In each of two small robot gearboxes, two of these link one reduction stage to the next, so four are needed a year. Each turns on a fixed 2 mm steel pin in grease, between faces 9 mm apart, and carries a 3 mm wide gear with a 4.4 mm bore at one end. From that gear's outer end face, the one away from the pinion's teeth, as datum, it drives a module 0.5 gear that starts at 3.7 mm: in one place 52 teeth, 3 mm wide, at 16 mm centres, in the other 60 teeth, 4.7 mm wide, at 18 mm; both have a profile shift of -0.3, and the worst torque, at motor stall, is 0.22 N m.

Both centre distances call for 12 teeth: 0.5 × (12 + 52) / 2 = 16 mm and 0.5 × (12 + 60) / 2 = 18 mm. One pinion therefore serves both places.

At 20° pressure angle, 12 teeth need a shift of 1 - 12/17.1 = 0.30 to escape undercutting. A shift of +0.3 gives that and matches the wheels' -0.3. At stall the teeth carry 0.22 / 0.003, about 75 N, so I use brass, which also runs well on a steel pin.

The blank is turned, reamed to 2.05 mm and hobbed. The teeth are 5.4 mm long, which covers the 0.7 mm offset and the 4.7 mm gear. A knurled stub, 3 mm long and 4.48 mm across, grips the carried gear's 4.4 mm bore. The tooth roots are 5.05 mm across, so they form a shoulder for that gear. The whole length of 8.4 mm leaves 0.6 mm of end play.

CAD program (CadQuery, mm):

```python
"""Step pinion."""

import math
import cadquery as cq

MODULE, PRESSURE, SHIFT, BACKLASH = 0.5, 20, 0.3, 0.06
PINION_TEETH = 12
GEAR_W = 3
PINION_W = 5.4
STUB_D = 4.4
GRIP = 0.08
PIN_BORE = 2.05
GEAR_LEAD_IN = 0.3


def polar(r, degrees):
    return r * math.cos(math.radians(degrees)), r * math.sin(math.radians(degrees))


def tip_d(teeth, shift):
    return MODULE * (teeth + 2 + 2 * shift)


def gear_outline(teeth, shift, z=0):
    """Involute teeth, the first one on +x."""
    pitch, alpha = MODULE * teeth / 2, math.radians(PRESSURE)
    base, tip = pitch * math.cos(alpha), tip_d(teeth, shift) / 2
    root = tip - 2.25 * MODULE
    involute = lambda a: math.tan(a) - a
    thick = MODULE * (math.pi / 2 + 2 * shift * math.tan(alpha)) - BACKLASH
    half = lambda r: math.degrees(thick / (2 * pitch) + involute(alpha) - involute(math.acos(min(base / r, 1))))
    step = 360 / teeth
    outline = cq.Workplane("XY", origin=(0, 0, z))
    for k in range(teeth):
        up, down = ([polar(r, k * step + side * half(r)) for r in (base, (base + tip) / 2, tip)] for side in (-1, 1))
        outline = outline.lineTo(*up[0]) if k else outline.moveTo(*up[0])
        outline = (
            outline.threePointArc(up[1], up[2])
            .lineTo(*down[2])
            .threePointArc(down[1], down[0])
            .lineTo(*polar(root, k * step + half(base)))
            .lineTo(*polar(root, (k + 1) * step - half(base)))
        )
    return outline.close()


pinion = gear_outline(PINION_TEETH, SHIFT, GEAR_W).extrude(PINION_W)
stub = (
    cq.Workplane("XY")
    .circle((STUB_D + GRIP) / 2)  # knurled
    .extrude(GEAR_W)
    .faces("<Z")
    .edges()
    .chamfer(GEAR_LEAD_IN)
)
bore = cq.Workplane("XY").circle(PIN_BORE / 2).extrude(GEAR_W + PINION_W)

result = pinion.union(stub).cut(bore)
```
